Design the coupling between a servo's output shaft and a track sprocket. Distances run outward from the shaft's end face.

- Shaft: 25-tooth spline, 5.84 mm over the tips, 5.24 at the roots, 3.4 long. A 2.6 × 8 tapping screw, head 4.9 mm across, enters its end.
- The servo's neck, 12 mm across, ends at −4.3.
- The sprocket's inner face lies at +1.8. It has a central recess, 9.6 mm at the mouth, narrowing to 8 at 1 mm depth, and from there a 7 mm bore right through, by which the centre screw is driven and which takes the top of its head. Its rim leaves 25 mm of diameter free behind that face.
- Four 4-40 screws on a 15 mm circle come through the sprocket and reach 4.05 mm past its face. There is no room for nuts.
- Stall torque 0.29 N m, side load 17 N, both directions.
- Pupils fit it by hand.
- 6,000 a year.

A fine internal spline, with screws that must hold without nuts, points to a moulded part in a tough plastic. PA6 lets the 4-40 screws form their own threads.

The disc is 21 mm across and 2.4 mm thick. Behind each screw a 5.7 mm boss adds 2.2 mm, so the 4.05 mm bite ends inside 4.6 mm of nylon. At stall each screw carries 0.29 / (4 × 0.0075) = 10 N. Ribs 3 mm wide tie the bosses to the 9 mm hub. The 2.4 mm pilot holes are drilled after moulding.

The socket matches the 25 teeth with 0.03 mm of radial play and has a 0.5 mm lead-in, so it finds the shaft by hand. The hub's back stays 0.9 mm off the servo's neck. A tapered ring, 9.4 to 8 mm across and 0.9 mm high, centres the sprocket. The centre screw's head sits in a 5.6 mm well on a 1.3 mm floor. Eight 1.4 mm holes also pierce the disc.

CAD program (CadQuery, mm):

```python
"""Horn. Z points outward; Z = 0 is the face on which the sprocket lies, and the shaft's end face is at Z = -1.8."""

from math import cos, radians, sin
import cadquery as cq

HORN_D, HORN_T, HORN_HUB_D, HORN_H = 21, 2.4, 9, 5.2
HORN_RING_D, HORN_RING_TOP_D, HORN_RING_H = 9.4, 8, 0.9
HORN_SCREW_R, HORN_PILOT = 7.5, 2.4
HORN_BOSS_D, HORN_BOSS_H, HORN_RIB_W = 5.7, 2.2, 3  # the sprocket's screws bite 4 deep and end inside
HORN_SMALL_D, HORN_SMALL_R, HORN_SMALL_TURN = 1.4, 8.5, 27
HORN_FLOOR, HORN_WELL_D, HORN_HOLE = 1.3, 5.6, 2.9
SPLINE_TEETH, SPLINE_D, SPLINE_ROOT_D, SPLINE_L = 25, 5.9, 5.3, 3.4  # 25T servo spline
SPLINE_LEAD_IN = 0.5


def polar(r, angle):
    return r * cos(radians(angle)), r * sin(radians(angle))


def outline(points):
    """A sketch through (x, y) corners; a third number rounds that corner."""
    corners = [p[:2] for p in points]
    sketch = cq.Sketch().polygon(corners + corners[:1])
    for x, y, r in (p for p in points if len(p) == 3):
        sketch = sketch.vertices(cq.selectors.NearestToPointSelector((x, y, 0))).fillet(r).reset()
    return sketch


def spline_points():
    step = 360 / SPLINE_TEETH
    return [polar(d / 2, step * (k + part)) for k in range(SPLINE_TEETH)
            for d, part in ((SPLINE_D, -0.12), (SPLINE_D, 0.12), (SPLINE_ROOT_D, 0.5))]


floor = SPLINE_L - HORN_H
profile = outline([(HORN_HOLE / 2, -HORN_H), (HORN_HUB_D / 2 - 0.1, -HORN_H, 0.4), (HORN_HUB_D / 2, -HORN_T, 0.4), (HORN_D / 2, -HORN_T), (HORN_D / 2, 0, 0.3),
                   (HORN_RING_D / 2, 0), (HORN_RING_TOP_D / 2, HORN_RING_H), (HORN_WELL_D / 2, HORN_RING_H), (HORN_WELL_D / 2, floor + HORN_FLOOR),
                   (HORN_HOLE / 2, floor + HORN_FLOOR)])
socket = cq.Workplane("XY", origin=(0, 0, -HORN_H)).polyline(spline_points()).close().extrude(SPLINE_L)
mouth = SPLINE_D / 2 + SPLINE_LEAD_IN
lead_in = (
    cq.Workplane("XZ")
    .polyline([(0, -HORN_H), (mouth, -HORN_H), (mouth - 1, 1 - HORN_H), (0, 1 - HORN_H)])
    .close()
    .revolve(360, (0, 0, 0), (0, 1, 0))
)

underside = cq.Workplane("XY", origin=(0, 0, -HORN_T))
bosses = underside.polarArray(HORN_SCREW_R, 0, 360, 4).circle(HORN_BOSS_D / 2).extrude(-HORN_BOSS_H)
rib_x = underside.rect(2 * HORN_SCREW_R, HORN_RIB_W).extrude(-HORN_BOSS_H)
rib_y = underside.rect(HORN_RIB_W, 2 * HORN_SCREW_R).extrude(-HORN_BOSS_H)

disc = (
    cq.Workplane("XZ")
    .placeSketch(profile)
    .revolve(360, (0, 0, 0), (0, 1, 0))
    .union(rib_x.union(rib_y).union(bosses))
    .cut(socket)
    .cut(lead_in)
)
disc = disc.faces(">Z").workplane(origin=(0, 0, 0)).polarArray(HORN_SCREW_R, 0, 360, 4).hole(HORN_PILOT)
for way in (-1, 1):
    disc = (
        disc.faces(">Z")
        .workplane(origin=(0, 0, 0))
        .polarArray(HORN_SMALL_R, way * HORN_SMALL_TURN, 360, 4)
        .hole(HORN_SMALL_D)
    )

result = disc
```
